The stator of an eight-pole servo motor is a ring of twelve separately wound teeth, each a 76 mm long stack of sheets. Please design the sheet.

Datum: the motor axis, with the tooth's middle on +y.

- Rotor: 55.6 mm diameter, needing 0.5 mm of air; gap field about 0.8 T, at up to 333 Hz.
- Housing: 90 mm bore, to be shrunk on with 0.1 mm of interference.
- Neighbouring teeth meet it at ±15°. The closed ring must hold together before the housing goes on.
- Coil: about 48 mm² of winding room on either side of the tooth.
- End insulators locate by two 1.46 mm square pegs at (±2.8, 42.5).

Each stack must hold together as one piece before it is wound. Peak load is 58 N sideways at the tooth tip. With 152 sheets a tooth, the need is 7.3 million a year.

Over seven million a year settles it: a progressive die, stamping 0.5 mm M400-50A.

The tooth is 7 mm wide. It collects the flux of a 14.8 mm pitch, so it works at 14.8 × 0.8 / 7 = 1.7 T, near saturation. A wider tooth would take winding room. The yoke carries about half that flux. It narrows from 4.7 mm behind the tooth to 3.3 mm at the joints, where it reaches some 1.8 T. The peg holes leave only 3.2 mm of it beside the tooth, and some 1.9 T there. An 11.8 mm shoe spreads the flux at the 56.6 mm bore and retains the coil.

One side edge has a dovetail, 1.2 mm high and flared 15°; the other has its groove with 0.02 mm of play. The teeth slide together lengthwise and cannot part radially or sideways. The outside is 90.1 mm for the shrink fit.

Two half-sheared studs, 2 mm across and 0.25 mm high, press into the pits of the next sheet and hold the stack. If every sheet had them, the die would also lock each stack to the next. So on every 152nd sheet, the one at the stud end of its stack, the die pierces two 2 mm holes right through instead. They still take the studs of the sheet before. The model builds this end sheet too; its result is the ordinary one. Two 1.5 mm square holes take the insulators' pegs.

The model, in build123d:

```python
"""Lamination."""

import functools
import math
from build123d import *

BORE_D = 90  # the housing's bore
TEETH = 12
TOOTH_STEP = 360 / TEETH
LAYER_T = 0.5
STATOR_D, STATOR_BORE = BORE_D + 0.1, 56.6  # the housing is shrunk on at 200 C
TOOTH_W, SHOE_W, SHOE_Y, SHOE_NECK, YOKE_Y, SLOT_R = 7, 11.8, 29.5, 2, 40.3, 0.25
TONGUE_Y, TONGUE_NECK, TONGUE_H, TONGUE_FLARE, TONGUE_PLAY = 43.3, 1.2, 1.2, 15, 0.02  # a dovetail, so the closed ring holds together
DIMPLE_D, DIMPLE_H, DIMPLES = 2, 0.25, [(0, 32.5), (0, 37.5)]  # interlock the laminations in the die
PEG_W = 1.5
PEGS = [(2.8, 42.5), (-2.8, 42.5)]


def outline(corners, z=0, mirrored=True):
    """A face through (x, y, radius) corners, which are its right half if mirrored."""
    if mirrored:
        corners = [*corners, *[(-x, y, r) for x, y, r in reversed(corners)]]
    with BuildSketch() as flat:
        Polygon(*[(x, y) for x, y, _ in reversed(corners)], align=None)
        for x, y, r in corners:
            if r:
                fillet(flat.vertices().sort_by_distance((x, y, 0))[0], r)
    face = flat.sketch.faces()[0]
    return (face if face.normal_at().Z > 0 else -face).moved(Location((0, 0, z)))


def slope(degrees, run):
    return run * math.tan(math.radians(degrees))


@functools.cache
def slot_outline():
    """The winding slot on +y, between two teeth; it opens into the bore."""
    half = [(SHOE_W / 2, SHOE_Y - 2 * SHOE_NECK, 0), (SHOE_W / 2, SHOE_Y, SLOT_R), (TOOTH_W / 2, SHOE_Y, SLOT_R), (TOOTH_W / 2, YOKE_Y, SLOT_R)]
    turned = [(Rot(0, 0, -TOOTH_STEP / 2) * Pos(-x, y), r) for x, y, r in half]
    right = [(place.position.X, place.position.Y, r) for place, r in reversed(turned)]
    floor = (0, YOKE_Y / math.cos(math.radians(TOOTH_STEP / 2)), 0)
    return outline([floor, *right, *[(-x, y, r) for x, y, r in reversed(right)]], mirrored=False)


@functools.cache
def lamination_outline():
    """One tooth with its piece of the yoke: a dovetail on one side, its groove on the other."""
    wedge = slope(TOOTH_STEP / 2, STATOR_D)
    with BuildSketch() as flat:
        Circle(STATOR_D / 2)
        Polygon((0, 0), (wedge, STATOR_D), (-wedge, STATOR_D), align=None, mode=Mode.INTERSECT)
        Circle(STATOR_BORE / 2, mode=Mode.SUBTRACT)
        for side, joint, play in ((1, Mode.ADD, 0), (-1, Mode.SUBTRACT, TONGUE_PLAY)):
            edge, neck = Rot(0, 0, side * TOOTH_STEP / 2), TONGUE_NECK / 2 + play
            head, high = neck + slope(TONGUE_FLARE, TONGUE_H), TONGUE_H + play
            with Locations(edge):
                add(slot_outline(), mode=Mode.SUBTRACT)
                add(outline([(0, TONGUE_Y - neck, 0), (-high, TONGUE_Y - head, SLOT_R + play), (-high, TONGUE_Y + head, SLOT_R + play), (0, TONGUE_Y + neck, 0)], mirrored=False), mode=joint)
            fillet(flat.vertices().sort_by_distance((edge * Pos(0, TONGUE_Y)).position)[:2], SLOT_R + play)
    return flat.sketch.faces()[0]


with BuildPart() as lamination:
    extrude(lamination_outline(), LAYER_T, dir=(0, 0, 1))
    with BuildSketch():
        with Locations(*PEGS):
            RectangleRounded(PEG_W, PEG_W, SLOT_R)
    extrude(amount=LAYER_T, mode=Mode.SUBTRACT)
    for z, mode in ((LAYER_T, Mode.ADD), (0, Mode.SUBTRACT)):  # half-sheared: a stud above, a pit below
        with BuildSketch(Plane.XY.offset(z)):
            with Locations(*DIMPLES):
                Circle(DIMPLE_D / 2)
        extrude(amount=DIMPLE_H, mode=mode)

with BuildPart() as end_lamination:  # every 152nd sheet, at the stud end of its stack: pierced through, so that it doesn't lock to the next stack
    extrude(lamination_outline(), LAYER_T, dir=(0, 0, 1))
    with BuildSketch():
        with Locations(*PEGS):
            RectangleRounded(PEG_W, PEG_W, SLOT_R)
        with Locations(*DIMPLES):
            Circle(DIMPLE_D / 2)
    extrude(amount=LAYER_T, mode=Mode.SUBTRACT)

result = lamination.part  # the other 151
```
